The rear of a small robot vacuum rolls on two free wheels, each carrying about 0.5 N over hard floors, mat edges, dust and hair, and they must drag as little as possible. Each turns on a fixed 2 mm steel pin whose axis lies 11 mm above the floor, in a well of 12 mm radius about that axis; the well is 11.4 mm wide at its open underside, 6 mm above the floor, 11.2 at the pin and 10.8 at the top. That makes 400,000 wheels a year.

The pin's height fixes the diameter at 22 mm, which leaves 1 mm to the roof of the well. Polypropylene is cheap and tough and slides on steel without a bush.

Drag stays low because the bore is small against the rim. With a friction of 0.3 it is 0.5 x 0.3 x 1 / 11 = 0.014 N per wheel. The bore is 2.2 mm, free enough to turn with some dust in it.

The tread is 10 mm wide, to spread the load on soft mats. It is 0.1 mm higher in the middle, which lets the mould part there, and its edges are rounded. On a hard floor it runs on the middle alone. The hub is 10.6 mm long. It stands 0.3 mm proud on each side, so while the wheel stands square its small end faces meet the well before the rim does, with 0.3 mm of play at each.

A 1.2 mm web joins the hub to a rim of about 1.4 mm. Such even walls cool fast and keep the wheel round.

The model, in CadQuery:

```python
"""Idler wheel, drawn with its axis upright along z and its middle at the origin."""

import cadquery as cq

SHAFT_D = 2.0
RUNNING = 0.2
IDLER_D = 22.0
IDLER_W = 10.0


def make_idler_wheel():
    r, half, bore = IDLER_D / 2, IDLER_W / 2, (SHAFT_D + RUNNING) / 2
    upper = [(bore, half + 0.3), (2.3, half + 0.3), (2.4, 0.6), (r - 1.4, 0.6), (r - 1.3, half), (r - 0.1, half)]
    lower = [(x, -z) for x, z in reversed(upper)]
    return (
        cq.Workplane("XZ")
        .polyline([*upper, (r, 0), *lower])
        .close()
        .revolve(360, (0, 0, 0), (0, 1, 0))
        # the two rim edges, next in radius to the crown
        .edges(cq.selectors.RadiusNthSelector(-2))
        .fillet(0.6)
    )


result = make_idler_wheel()
```
